We need the bottom of a floor-standing laboratory cabinet, 710 x 540 mm, up to 240 kg when full. Datum: floor level, middle of the front; y runs back, z up.

- Side panels and a cross wall stand on z = 70, held by 4.2 mm tapping screws at x ±336, y 100, 250, 400 and at x -260, 0, 260, y 333.
- Castors, 36 mm across, at x ±331, y 23, levelled by a rod pushed into them from outside. Their blocks hang on M5 screws at x ±318, y 45 and 61.
- Door pins, 5 mm, pass through at x ±346, y 10.
- Wheels, 100 x 25 mm, at x ±308 on a 15 mm axle at y 480, z 50, with an M8 screw in each end. The cabinet must tip back 30° onto them.
- A lift-out tray, 616 x 292 mm, hangs from z = 70, centred at y 172.

Solvent may drip here. 400 a year.

The base has to carry 240 kg round a large tray opening, so its edges must be stiff. I make it from one 2 mm galvanised sheet, laser cut and bent, with a skirt turned down 60 mm on all four sides. Beside the 618 x 294 mm opening a 46 mm strip remains, and with its skirt it forms an angle section. The skirt ends 10 mm above the floor.

At the rear it is cut back to z = 36. Left at z = 10, its rear edge would touch the floor after about 10° of tipping; now it clears to about 41°. Front corner notches, 43 mm each way and up to z = 50, let the levelling rod reach the castors.

The wheels rise through the floor, where they are 93 mm long, so the slots are 98 x 31 mm. The axle screws pass through 9 mm holes in the side skirts, which thereby carry the rear load. Zinc protects the faces without a paint step.

The part in CadQuery (millimetres):

```python
"""Base."""

import cadquery as cq

SIDES = (-1, 1)

HALF = 355
DEPTH = 540
SKIRT = 10
FLOOR = 70
THICK = 2
RELIEF = 1
CORNER_GAP = 0.3
PILOT = 3.3
LINE = 336                                      # line of the side panels' screws, from the middle
PIVOT_X = 346
PIVOT_Y = 10
PIN = 5
BULKHEAD = 350
NOTCH = 43
NOTCH_TOP = 50
HEEL_Y, HEEL_TOP = 466, 36                      # the skirt is cut back, so that the cabinet tilts onto its wheels
AXLE_Y = 480
AXLE_Z = 50
WHEEL_X = 308
WHEEL_W = 25
SPILL = (616, 292, 42)
SPILL_Y = 172
BLOCK_SCREWS = [(318 * s, y) for s in SIDES for y in (45, 61)]
FOOT_SCREWS = [(LINE * s, y) for s in SIDES for y in (100, 250, 400)] + [(x, BULKHEAD - 17) for x in (-260, 0, 260)]
PIVOTS = [(PIVOT_X * s, PIVOT_Y) for s in SIDES]


def block(x0, x1, y0, y1, z0, z1):
    return cq.Workplane(origin=((x0 + x1) / 2, (y0 + y1) / 2, (z0 + z1) / 2)).box(abs(x1 - x0), abs(y1 - y0), abs(z1 - z0))


def channel(length, width):
    """Sheet bent down at both ends of its length."""
    x, y = length / 2, width / 2
    outer = block(-x, x, -y, y, SKIRT, FLOOR).edges("|Y and >Z").fillet(2 * THICK)
    inner = block(THICK - x, x - THICK, -y, y, SKIRT, FLOOR - THICK).edges("|Y and >Z").fillet(THICK)
    return outer.cut(inner)


def pan(length, width):
    """A tray, open below, with four walls that meet corner to corner."""
    corner = 2 * THICK + RELIEF
    body = channel(length, width - 2 * corner).union(
        channel(width, length - 2 * corner).rotate((0, 0, 0), (0, 0, 1), 90)
    )
    x, y, inside = length / 2, width / 2, THICK + CORNER_GAP
    for s in SIDES:
        body = body.union(block(s * x, s * (x - THICK), inside - y, y - inside, SKIRT, FLOOR - corner))
        body = body.union(block(inside - x, x - inside, s * y, s * (y - THICK), SKIRT, FLOOR - corner))
    return body


def opening(x, y, length, width, radius):
    """A cutter for a rounded rectangle in the floor."""
    return (
        cq.Workplane(origin=(x, y, FLOOR - THICK))
        .rect(length, width)
        .extrude(THICK)
        .edges("|Z")
        .fillet(radius)
    )


part = pan(2 * HALF, DEPTH).translate((0, DEPTH / 2, 0))
part = part.cut(block(-HALF, HALF, HEEL_Y, DEPTH, 0, HEEL_TOP))
for s in SIDES:
    part = part.cut(block(s * HALF, s * (HALF - NOTCH), 0, NOTCH, 0, NOTCH_TOP))
    part = part.cut(opening(WHEEL_X * s, AXLE_Y, WHEEL_W + 6, 98, 3))
part = part.cut(opening(0, SPILL_Y, SPILL[0] + 2, SPILL[1] + 2, 2))

part = (
    part.faces(">Z")
    .workplane(origin=(0, 0, FLOOR))
    .pushPoints(PIVOTS)
    .hole(PIN + 1)
    .pushPoints(BLOCK_SCREWS)
    .hole(5.5)
    .pushPoints(FOOT_SCREWS)
    .hole(PILOT)
)

# axle screws, through both side walls
part = part.cut(cq.Workplane("YZ").center(AXLE_Y, AXLE_Z).circle(9 / 2).extrude(HALF + 1, both=True))

result = part
```
